- Connects one end of an AAA cell (IEC R03, 43.3 to 44.5 mm long) to a lead in a toy. Up to 0.75 A.
- Datum: the tray's end wall, and a line on it 4.4 mm below the cell's axis; heights up from there.
- Cell: with a 44.3 mm cell centred in the bay, its end stands 2.35 mm from the wall. The far end is sprung alike. The plus cap is 3.7 mm across.
- Wall: a slot 0.35 mm deep and 9.44 mm wide, open below and, over its middle 7.6 mm, in front, with its roof at 9.8. A barb 1.2 mm wide and 0.38 high stands in it, topping out at 7.9.
- Above the barb the roof, 1.4 mm thick, has a window 3 mm wide and 1.1 deep, for the connection to a 0.8 mm lead.
- Ledges stop the spring 0.3 mm beyond its place with that cell.
- 400,000 a year; cells are changed by hand.

One strip of phosphor bronze, 0.2 mm thick and nickel plated, can be spring, anchor and solder tag at once. It conducts well and keeps its spring. Progressive stamping suits 400,000 a year.

The back is a plate 9.4 mm wide that slides up the slot. A 2 mm hole, centred 7.2 mm up, snaps over the barb and keeps it from being pulled out with a cell.

At the bottom the strip folds back into a leaf 5 mm wide and about 5.8 mm long. Its tip touches the cell 5.5 mm up, 1.1 mm off the axis, so it meets even the small plus cap. Free, the leaf stands 7 degrees further out, about 0.7 mm. With the same at the other end, a cell may be 1.4 mm shorter than 44.3 mm and still touch, which covers 43.3.

A tag 2.4 mm wide passes the window, with a 1 mm hole for the lead.

The part in build123d (millimetres):

```python
"""Cell terminal, its leaf drawn as a 44.3 mm cell presses it, not free."""

import math
from build123d import *

SIDE = Plane.XZ
FRONT = Plane((0, 0, 0), (0, -1, 0), (-1, 0, 0))  # a is -y, b is z, the height counts toward -x
SUB = Mode.SUBTRACT
DRAFT = 1.0


def turned(point, angle, about=(0, 0)):
    """A point of the side view, turned anticlockwise about the origin and moved to about."""
    c, s = math.cos(math.radians(angle)), math.sin(math.radians(angle))
    return (about[0] + point[0] * c - point[1] * s, about[1] + point[0] * s + point[1] * c, *point[2:])


CELL_LENGTH = 44.3
BAY = (-40.0, 9.0)
CONTACT_T = 0.2
CONTACT_FOLD_R = 0.4
CONTACT_FOLD = 168
CONTACT_LEAF_W = 5.0
CONTACT_HIGH = 9.8
CONTACT_HALF = 4.7
CONTACT_TAB = (2.4, 3.2)
CONTACT_REACH = (BAY[1] - BAY[0] - CELL_LENGTH) / 2 + 0.04
CONTACT_LEAF = (CONTACT_REACH - (CONTACT_T + CONTACT_FOLD_R) * (1 - math.cos(math.radians(CONTACT_FOLD)))) / math.sin(math.radians(CONTACT_FOLD))
CONTACT_WING, CONTACT_EYE, TAG_HOLE = 1.2, 7.2, 11.9  # above the fold: the wings, the hole for the barb, the hole for the lead
CONTACT_EYE_D, TAG_HOLE_D = 2.0, 1.0


def contour(points, inset=0.0):
    """The wire of an outline with its corners rounded, set in all round by inset."""
    if sum(p[0] * q[1] - q[0] * p[1] for p, q in zip(points, points[1:] + points[:1])) < 0:
        points = points[::-1]
    count, corners = len(points), [Vector(p[0], p[1]) for p in points]
    sides = [corners[(k + 1) % count] - corners[k] for k in range(count)]
    ways = [side.normalized() for side in sides]
    turns = [math.atan2(ways[k - 1].cross(ways[k]).Z, ways[k - 1].dot(ways[k])) for k in range(count)]
    radii = [p[2] if len(p) > 2 else 0 for p in points]
    takes = [r * math.tan(abs(t) / 2) for r, t in zip(radii, turns)]
    fits = [sides[k].length / max(takes[k] + takes[(k + 1) % count], 1e-9) for k in range(count)]
    fits = [1 if fit > 0.9999 else 0.85 * fit for fit in fits]
    bends = []
    for k, (corner, turn) in enumerate(zip(corners, turns)):
        before, after = ways[k - 1], ways[k]
        inward = Vector(-before.Y - after.Y, before.X + after.X) / (1 + before.dot(after))
        corner += inward * inset
        radius = radii[k] and max(radii[k] * min(fits[k - 1], fits[k]) - math.copysign(1, turn) * inset, 0.15)
        take = radius * math.tan(abs(turn) / 2)
        crown = corner + inward.normalized() * math.copysign(radius * (1 / math.cos(turn / 2) - 1), turn)
        bends.append((corner - before * take, crown, corner + after * take))
    edges = []
    for (start, crown, end), following in zip(bends, bends[1:] + bends[:1]):
        if (end - start).length > 1e-6:
            edges.append(Edge.make_three_point_arc(start, crown, end))
        if (following[0] - end).length > 1e-6:
            edges.append(Edge.make_line(end, following[0]))
    return Wire(edges)


def revolved(profile, at=(0, 0), on=SIDE):
    """A profile of (radius, height) revolved about the plane's normal through at."""
    centre = on.from_local_coords((at[0], at[1], 0))
    section = Face(Plane(centre, on.x_dir, on.x_dir.cross(on.z_dir)) * contour(profile))
    return Solid.revolve(section, 360, Axis(centre, on.z_dir))


def disc(at, diameter, start, end, edge=0.0, bevel=0.0, draft=DRAFT, on=SIDE):
    """A round boss, peg or hole, drafted from start to end, where its edge is rounded or bevelled."""
    top = diameter / 2 - abs(end - start) * math.tan(math.radians(draft))
    rim = [(top, end - math.copysign(bevel, end - start)), (top - bevel, end)] if bevel else [(top, end, edge)]
    return revolved([(0, start), (diameter / 2, start), *rim, (0, end)], at, on)


def pin(at, diameter, start, end, bevel=0.0, on=SIDE):
    """A seat or peg without draft."""
    return disc(at, diameter, start, end, bevel=bevel, draft=0, on=on)


def block(x0, x1, y0, y1, z0, z1):
    return Solid.make_box(x1 - x0, y1 - y0, z1 - z0, Plane((x0, y0, z0)))


def contact_leaf(y):
    r, outer = CONTACT_FOLD_R, CONTACT_FOLD_R + CONTACT_T
    with BuildPart() as leaf:
        with BuildSketch(SIDE.offset(-y)):
            with BuildLine():
                tip = lambda radius: turned((-radius, -CONTACT_LEAF), CONTACT_FOLD, (outer, 0))
                end = lambda radius: turned((-radius, 0), CONTACT_FOLD, (outer, 0))
                Polyline((0, 0), (0, CONTACT_WING), (CONTACT_T, CONTACT_WING), (CONTACT_T, 0))
                CenterArc((outer, 0), r, 180, CONTACT_FOLD)
                Polyline(end(r), tip(r), tip(outer), end(outer))
                CenterArc((outer, 0), outer, 180, CONTACT_FOLD)
            make_face()
        extrude(amount=CONTACT_LEAF_W / 2, both=True)
    return leaf.part


width, high = CONTACT_TAB
with BuildPart() as terminal:
    add([block(0, CONTACT_T, -CONTACT_HALF, CONTACT_HALF, CONTACT_WING, CONTACT_HIGH), block(0, CONTACT_T, -width / 2, width / 2, CONTACT_HIGH, CONTACT_HIGH + high), contact_leaf(0)])
    add([pin((0, TAG_HOLE), TAG_HOLE_D, -1, 1, on=FRONT), pin((0, CONTACT_EYE), CONTACT_EYE_D, -1, 1, on=FRONT)], mode=SUB)

result = terminal.part
```
